People kneel on the front of this prosthetic knee, and its plastic shell needs a cushion that grips the floor and can take the wearer's 1,334 N. The shell bulges 46 to 48 mm ahead of the knee axis there, and has a recess 0.6 mm deep for the part: 37.2 mm at its widest, from 25.2 mm below the axis to 8.2 above, narrowing through rounded corners to straight edges of about 15 at the bottom and 21 at the top. The part may stand 5 mm proud, meets rain, grit and sunlight, and is needed 1,500 times a year.

Grip, cushioning and years of weather point to EPDM rubber, which stands sun and rain. It is pressed in a mould whose core has the form of the recess's floor, so the pad lies on the double-curved shell without being stretched, and the bond is not pulled at its edges.

The pad is 2.4 mm thick: 0.6 lies in the recess, whose rim keeps the edge from being peeled, and 1.8 stands proud. Over the face's 890 mm² or so the full weight presses with 1.5 MPa, if the floor is flat and soft enough to meet all of it.

The outline follows the recess with 0.2 mm of room all round, and its corners are rounded by 5 to 8 mm, as sharp ones would lift first. A ring-shaped groove, 1 mm deep, is sunk in the face. No screws are used, since a head would be felt on the floor.

The model, in CadQuery:

```python
"""Knee pad."""

import math
import cadquery as cq

SHELL_ROWS = [(-191, 24, 25, 25, 0.68), (-188, 26.5, 27.5, 27.5, 0.68), (-182, 27.5, 29, 29, 0.68), (-156, 29.5, 34, 31, 0.7), (-130, 32, 38, 33, 0.7),
              (-105, 34.5, 41, 36.5, 0.73), (-78, 35, 40.5, 39, 0.75), (-55, 34.5, 37, 42, 0.8), (-38, 34, 34, 45.5, 0.83), (-20, 34, 31, 48, 0.86),
              (0, 34, 30, 47.5, 0.88), (15, 34, 30, 45.5, 0.88)]
RECESS_DEPTH = 0.6
GUARD_PROUD = 1.8
PAD_TOP, PAD_LOW, PAD_W = 8, -25, 38
DRAFT = 1


def tan(angle):
    return math.tan(math.radians(angle))


def even(rows, count):
    """Rows at even steps along curves that pass through the given rows without overshoot."""
    steps = [math.sqrt(math.hypot(b[0] - a[0], max(abs(v - u) for u, v in zip(a[1:], b[1:])))) for a, b in zip(rows, rows[1:])]
    rates = [[(v - u) / h for u, v in zip(a, b)] for a, b, h in zip(rows, rows[1:], steps)]
    slopes = [rates[0], *([2 * p * q / (p + q) if p * q > 0 else 0 for p, q in zip(a, b)] for a, b in zip(rates, rates[1:])), rates[-1]]
    out = []
    for i in range(count):
        s, k = i * sum(steps) / (count - 1), 0
        while k < len(steps) - 1 and s > steps[k]:
            s, k = s - steps[k], k + 1
        t, h = s / steps[k], steps[k]
        out.append([(1 + 2 * t) * (1 - t) ** 2 * a + t * (1 - t) ** 2 * h * p + t * t * (3 - 2 * t) * b + t * t * (t - 1) * h * q
                    for a, b, p, q in zip(rows[k], rows[k + 1], slopes[k], slopes[k + 1])])
    return out


def with_offsets(rows, grow):
    """Each row, with how far each of its sizes moves when the surface grows square to itself."""
    for k, row in enumerate(rows):
        a, b = rows[max(k - 1, 0)], rows[min(k + 1, len(rows) - 1)]
        yield row, [grow * math.hypot(1, (v - u) / (b[0] - a[0])) for u, v in zip(a, b)]


def calf(grow=0):
    """The front half of the shell as a solid, grown or shrunk square to its surface."""
    sections = []
    for (z, half, _, front, full), more in with_offsets(even(SHELL_ROWS, 24), grow):
        a, b = half + more[1], front + more[3]
        quarter = [(a, 0, z), (a - b * full * tan(1.5 * DRAFT), b * full, z), (a * full, b, z), (0, b, z)]
        sections.append(cq.Wire.assembleEdges([
            cq.Edge.makeBezier([cq.Vector(*p) for p in quarter]),
            cq.Edge.makeBezier([cq.Vector(-x, y, z) for x, y, z in quarter[::-1]]),
            cq.Edge.makeLine(cq.Vector(-a, 0, z), cq.Vector(a, 0, z)),
        ]))
    return cq.Solid.makeLoft(sections)


def pad_outline():
    """The outline of the pad, carried through the front of the shell."""
    half = [(PAD_W / 2 - 6, PAD_LOW), (PAD_W / 2, PAD_TOP - 9), (PAD_W / 2 - 6, PAD_TOP)]
    return (
        cq.Workplane("XZ", origin=(0, 15, 0))
        .polyline(half + [(-x, z) for x, z in half[::-1]]).close()
        .extrude(-40)
        .edges("|Y and <Z").fillet(7)
        .edges("|Y and (<X or >X)").fillet(8)
        .edges("|Y and >Z").fillet(5)
    )


def rounded(width, height, radius):
    """A rounded rectangle about the middle of the groove, carried through the front of the shell."""
    return (
        cq.Workplane("XZ", origin=(0, 15, (PAD_TOP + PAD_LOW) / 2 + 2))
        .rect(width, height)
        .extrude(-40)
        .edges("|Y").fillet(radius)
    )


def pad_face():
    """All behind the face of the pad, with a groove sunk in it."""
    groove = rounded(20, 19, 7).cut(rounded(15, 14, 4.5)).cut(calf(GUARD_PROUD - 1))
    return pad_outline().intersect(calf(GUARD_PROUD)).cut(groove)


result = pad_face().cut(calf(-RECESS_DEPTH))
```
